The rear of a robot's elbow is open, so that fitters can reach a motor and its wiring. It needs a lid that comes off with a screwdriver or hex key. The opening's face lies at z = −62; the lid goes on from −z.
- Casting: outline 118 mm across (x) and from y = −83 to 48, corners eased; M4 threads at x = ±52, y = 10 and −55.
- Wiring: a loop whose middle runs at z = −53, between y = −30 and 0. Keep 15 mm free round it.
- The elbow turns about an axis along x at y = −30, z = 0. A drum on the neighbouring link passes 111 mm from that axis, right behind the lid.
- Loads: knocks from hands and tools only. Dry room, visible surface, white.
- Yearly need: 800.

A thin, rounded, visible shell with no real load is a moulding job. I take white ABS with a 2.5 mm wall, which thins to about 2 mm on the long slope toward y = 48 and beside the screw wells; at 800 a year it pays for a simple two-part mould, and the piece comes out coloured.

The lid is 22 mm deep, so its inside lies at z = −81.5, well clear of the wiring. A straight box of that depth would put its corner at y = 48, z = −84, which is √(78² + 84²) = 115 mm from the elbow's axis and would hit the drum. The shell therefore leans in from its rim to a smaller crown, from y = −66 to −14. The furthest point then lies close to the rim, at about 100 mm. The same lean lets the piece leave the mould.

Four M4 screws sit in wells 9 mm wide that open to the side. Their heads bear on a 2.5 mm floor directly on the casting, so tightening doesn't bend the shell, and the wells need no slides in the mould.

The part in FreeCAD (millimetres):

```python
"""Elbow hood."""

import math

import FreeCAD as App
import Part
from FreeCAD import Vector

DRAFT = 1.2
COVER_WALL = 2.5
SLOPE = math.tan(math.radians(DRAFT))
BEVELLED = 0.3  # how full a section's corners are
ELBOW_REAR = -62
ELBOW_HOOD = ((ELBOW_REAR, 59, -83, 48, 12, 14, 20, 24), (-84, 46, -66, -14, 6, 7, 12, 14))
CLEAR = 4.5  # M4
HEAD = 7  # M4, ISO 4762

ELBOW_HOOD_SCREWS = ((52, 10), (-52, 10), (52, -55), (-52, -55))


def section(row, full, slope):
    """The outline of one row: flat sides, eased corners, and a front and back that fall away from x = 0 by the draft."""
    z, w, y0, y1, ax, ay, bx, by = row
    edges = []
    for s in (1, -1):
        ends = []
        for y, cx, cy, way in ((y0, ax, ay, -1), (y1, bx, by, 1)):
            ridge, tip = Vector(0, y, z), Vector(s * w, y - way * slope * w, z)
            a, b = ridge + (tip - ridge) * (1 - cx / w), Vector(s * w, y - way * cy, z)
            corner = Part.BezierCurve()
            corner.setPoles([a, a + (tip - a) * full, b + (tip - b) * full, b])
            edges += [Part.LineSegment(ridge, a).toShape(), corner.toShape()]
            ends.append(b)
        edges.append(Part.LineSegment(*ends).toShape())
    return Part.Wire([edges[k] for k in (0, 1, 4, 3, 2, 7, 8, 9, 6, 5)])


def inset(row, wall):
    z, w, y0, y1, *eased = row
    return (z, w - wall, y0 + wall, y1 - wall, *(max(c - wall * 0.6, 3) for c in eased))


def dome(rim, crown, wall, full):
    """A hood that rounds over from its rim to a flat crown, or with a wall the room inside it."""
    rim, top = inset(rim, wall), crown[0] - math.copysign(wall, crown[0] - rim[0])
    first, last = math.radians(8), math.radians(82)
    rows = []
    start = first - math.radians(3) * bool(wall)
    for k in range(8):
        t = start + (last - start) * k / 7
        up = (math.sin(t) - math.sin(first)) / (math.sin(last) - math.sin(first))
        out = (math.cos(t) - math.cos(last)) / (math.cos(first) - math.cos(last))
        rows.append((rim[0] + (top - rim[0]) * up, *(c + (r - c) * out for r, c in zip(rim[1:], crown[1:]))))
    return Part.makeLoft([section(row, full, SLOPE) for row in rows], True, False, False, 8)


def rounded_rectangle(centre, long, wide, r):
    arcs = []
    for sx, sy, turn in ((1, 1, 0), (-1, 1, 90), (-1, -1, 180), (1, -1, 270)):
        middle = centre + Vector(sx * (long / 2 - r), sy * (wide / 2 - r), 0)
        angles = [math.radians(turn + t) for t in (0, 45, 90)]
        arcs.append([middle + Vector(r * math.cos(t), r * math.sin(t), 0) for t in angles])
    edges = []
    for arc, following in zip(arcs, arcs[1:] + arcs[:1]):
        edges += [Part.Arc(*arc).toShape(), Part.LineSegment(arc[2], following[0]).toShape()]
    return Part.Wire(edges)


def pad(centre, long, wide, r, high, draft):
    """A drafted pad with round corners that goes down from its centre point."""
    grow = -high * math.tan(math.radians(draft))
    return Part.makeLoft([
        rounded_rectangle(centre, long, wide, r),
        rounded_rectangle(centre - Vector(0, 0, high), long + 2 * grow, wide + 2 * grow, r + grow),
    ], True, True)


def notches(wide, start):
    """Room for each screw's head, open to the side of the hood."""
    return [pad(Vector(x + math.copysign(15, x), y, ELBOW_REAR - start), 30 + wide, wide, wide / 2 - 0.1, 50, -1.5)
            for x, y in ELBOW_HOOD_SCREWS]


# A shell's outside and its room, with a notch of even wall for each screw
outside = dome(*ELBOW_HOOD, 0, BEVELLED)
for notch in notches(HEAD + 2, COVER_WALL):
    outside = outside.cut(notch)
for x, y in ELBOW_HOOD_SCREWS:
    outside = outside.cut(Part.makeCylinder(CLEAR / 2, COVER_WALL, Vector(x, y, ELBOW_REAR - COVER_WALL)))

room = dome(*ELBOW_HOOD, COVER_WALL, BEVELLED)
for notch in notches(HEAD + 6, -1):
    room = room.cut(notch)

result = outside.cut(room)
Part.show(result)
```
